- Sets the distance between two fixed grooved discs in a high-speed vacuum pump; a smooth disc spins between them.
- Datum: top face of the lower fixed disc, on the pump's axis.
- Spinning disc: 65 across, 1.6 thick, 90,000 rpm. It needs 0.25 to the fixed disc on each side.
- Fixed discs: in halves, 70.9 across, 4 thick. Their grooves reach 67.6 across and must stay open. They must not turn.
- Below: a recess of 71 bore rises 1 above the datum.
- Above: the next ring has a spigot 70.96 across that reaches down onto the upper fixed disc.
- Outside: a housing of 73 bore. Its four M4 screws press the whole stack together.
- Vacuum, up to 80 °C, no paint or zinc. 3,000 a year, two in each pump.

The spinning disc and its two gaps need 1.6 + 2 × 0.25 = 2.1 between the fixed discs, so that is the height from the ring's lower face to the floor of its recess.

The recess is 71 across and 5 deep: 4 for the upper fixed disc, which holds its halves together, and 1 in which the next ring centres. Below, a 70.96 spigot centres this ring in the same way.

The spigot is 1.2 long but the recess under it is only 1 deep. The outer shoulder therefore stays 0.2 clear, and the screws' force passes through the fixed discs, which keeps them from turning.

The bore is 68, just outside the grooves. The outside is 72.9, for a sliding fit in the housing. Every surface is round, so the ring is turned from 6061, then tumbled and washed for vacuum.

The part in build123d (millimetres):

```python
"""Drag spacer."""

from build123d import *

STACK_R = 36.5
WALL_R = 34
SLIP = 0.05
DRAG_GAP = 0.25
DRAG_T = 4
DISC_T = 1.6
DISC_ROOM = DISC_T + 2 * DRAG_GAP
RING_R, NEST_R, NEST_PLAY, NEST_H = STACK_R - SLIP, 35.5, 0.02, 1  # each pair of half rings lies in a recess, in which the next spacer centres
DRAG_SPACER = DISC_ROOM, DRAG_T  # height, stator on it


def half(points):
    """Half a section, (radius, height), to revolve."""
    return Face(Wire.make_polygon([(r, 0, z) for r, z in points]))


def spacer_section(height, stator, spigot=NEST_H + 0.2):
    top = height + stator + NEST_H
    return [(NEST_R - NEST_PLAY, 0), (NEST_R - NEST_PLAY, spigot), (RING_R, spigot), (RING_R, top), (NEST_R, top), (NEST_R, height), (WALL_R, height), (WALL_R, 0)]


size = DRAG_SPACER

with BuildPart() as spacer:
    revolve(half(spacer_section(*size)), Axis.Z)

result = spacer.part
```
